- Keeps a chain sheave's ball bearing on the end of its shaft, at the top of a forklift's lifting ram.
- Datum: outer face of the bearing's inner ring.
- Bearing 6306: bore 30 mm; the inner ring's face reaches 42.6 mm in diameter, and the seal begins there.
- The shaft's end lies 0.5 mm inside the datum and has an M8 thread, 18 mm deep.
- Round the bearing the sheave turns, with a circlip open to 65 mm. The sheave's side is 7.5 mm out from the datum.
- Side thrust from a leaning chain: take 300 N.
- Nothing may stick out where a loose lead could catch.
- Indoors, 240 a year.

The washer must press on the inner ring and nothing else. At 42 mm in diameter it covers nearly the whole ring face, stays off the seal, and leaves 11.5 mm all round to the circlip.

Because the shaft ends 0.5 mm short, the washer bears on the ring before it can touch the shaft. The screw therefore clamps the bearing firmly against its shoulder.

A countersunk M8 screw keeps the outside smooth. Its head needs 5 mm of depth, and 8 mm of thickness leaves 3 mm of steel under it. The outer face then stands 0.5 mm beyond the sheave's side, with a 1 mm chamfer.

It is turned from C45 bar: outside, hole and countersink in one chucking, so the head centres the washer on the shaft. Then it is parted off, its back faced flat for the bearing, and zinc plated. The 300 N of thrust is small for an M8 screw.

The model, in FreeCAD:

```python
"""Shaft washer."""

import FreeCAD as App
import Part
from FreeCAD import Vector

Z = Vector(0, 0, 1)
CLEAR = {3: 3.4, 4: 4.5, 5: 5.5, 6: 6.6, 8: 9, 10: 11, 12: 13.5, 16: 17.5}


def countersunk(shape, d, depth, spots, way=-Z):
    """Clearance holes for ISO 10642 heads."""
    for p in spots:
        shape = shape.cut(Part.makeCylinder(CLEAR[d] / 2, depth, p, way))
        shape = shape.cut(Part.makeCone(1.12 * d, d / 2, 0.62 * d, p, way))
    return shape


washer = Part.makeCylinder(42 / 2, 7)
washer = washer.fuse(Part.makeCone(42 / 2, 40 / 2, 1, Vector(0, 0, 7)))
washer = countersunk(washer, 8, 8, [Vector(0, 0, 8)])

result = washer.removeSplitter()
Part.show(result)
```
